We need 3,000 of these gearwheels a year, two for each robot. The wheel is the driven gear of the middle stage in a wrist gearbox.

Datum is the motor's mounting face. The wheel sits on a shaft seat of 40.08 mm, from 67 to 89 mm, against a shoulder at 67. The shaft has a key 8 mm wide that stands 3 mm out of it. The driving pinion has 14 teeth of module 2.5, 20°, shift +0.3, thinned by 0.05 mm, from 43 to 89 mm, on an axis 132.5 mm away. Allow 0.1 mm of play.

Room is tight. The next wheel's face lies at 65 mm and a bearing boss at 91 mm. Screw heads on that next wheel stand up to 77 mm and reach 49 mm from its axis, which is 168 mm from ours.

The load is 365 N m, 900 at peak, at up to 117 rpm, in oil.

Centre distance and pinion ask for 92 teeth with a shift of −0.3. The tip circle is 233.5 mm, so the rim passes the screw heads with 168 − 116.75 − 49 = 2.25 mm to spare.

At 365 N m the teeth carry 3.2 kN on 20 mm of face, about 1,080 MPa on the flanks. That needs case-hardened steel, 16MnCr5. The blank is turned and broached, then hobbed, hardened and ground on its seats.

The teeth lie from 68 to 88 mm, 3 mm clear of both the next wheel and the bearing boss. A 56 mm boss only 1 mm high meets the shaft's shoulder and sets that gap.

I leave the disc solid. At 117 rpm its inertia hardly reaches the motor, and lightening holes would only add work. A full disc also grips the shaft better: the 40 mm bore is shrunk on by 0.08 mm. The keyway is 3.3 mm deep, so the key never touches its roof.

The part in CadQuery (millimetres):

```python
"""Second wheel."""

import math
import cadquery as cq

LEAD = 1  # lead-in chamfer of seats and spigots
# Gears: module, teeth, shift, z0, z1, pressure, backlash; z is measured from the motor's seat
SECOND_WHEEL = (2.5, 92, -0.3, 68, 88, 20, 0.05)
SECOND_PINION = (4, 14, 0.3, 21, 67, 25, 0.05)
SECOND_SEAT = 40
KEY = (8, 7, 18, 4)  # DIN 6885 A: width, height, length, depth in the shaft


def polar(r, angle):
    return r * math.cos(math.radians(angle)), r * math.sin(math.radians(angle))


def tip_radius(gear):
    module, teeth, shift = gear[:3]
    return module * (teeth / 2 + 1 + shift)


def root_radius(gear):
    module, teeth, shift = gear[:3]
    return module * (teeth / 2 - 1.25 + shift)


def toothed(gear):
    """A ring of involute teeth; a tooth lies on +x."""
    m, z, shift, z0, z1, pressure, backlash = gear
    pressure = math.radians(pressure)
    base, root, tip = m * z / 2 * math.cos(pressure), root_radius(gear), tip_radius(gear)
    involute = lambda a: math.tan(a) - a
    thick = (m * (math.pi / 2 + 2 * shift * math.tan(pressure)) - backlash) / (m * z) + involute(pressure)
    half = lambda r: math.degrees(thick - involute(math.acos(min(1, base / r))))
    radii = [root + (tip - root) * (k / 4) ** 1.5 for k in range(5)]
    ring = cq.Workplane("XY", origin=(0, 0, z0)).circle(root - 0.5)
    for middle in (360 * k / z for k in range(z)):
        up = [polar(r, middle - half(r)) for r in radii]
        down = [polar(r, middle + half(r)) for r in reversed(radii)]
        ring = (
            ring.spline(up)
            .threePointArc(polar(tip, middle), down[0])
            .spline(down)
            .threePointArc(polar(root, middle + 180 / z), polar(root, middle + 360 / z - half(root)))
        )
    return ring.close().extrude(z1 - z0)


KEY_ROOM = KEY[1] - KEY[3] + 0.3  # depth of the keyway in a hub
z0, z1 = SECOND_WHEEL[3:5]
bottom = SECOND_PINION[4]
lead = LEAD / 2
bore = SECOND_SEAT / 2
hub = (SECOND_SEAT + 16) / 2
rim = root_radius(SECOND_WHEEL) - 0.5

body = (
    cq.Workplane("XZ")
    .polyline([
        (bore + lead, bottom),
        (hub - lead, bottom),
        (hub, bottom + lead),
        (hub, z0),
        (rim, z0),
        (rim, z1),
        (bore + lead, z1),
        (bore, z1 - lead),
        (bore, bottom + lead),
    ])
    .close()
    .revolve(360, (0, 0, 0), (0, 1, 0))
)

keyway = cq.Workplane("XY", origin=(0, 0, z0 - 5)).box(
    bore + KEY_ROOM, KEY[0], z1 - z0 + 10, centered=(False, True, False)
)

result = body.cut(keyway).union(toothed(SECOND_WHEEL), clean=False)
```
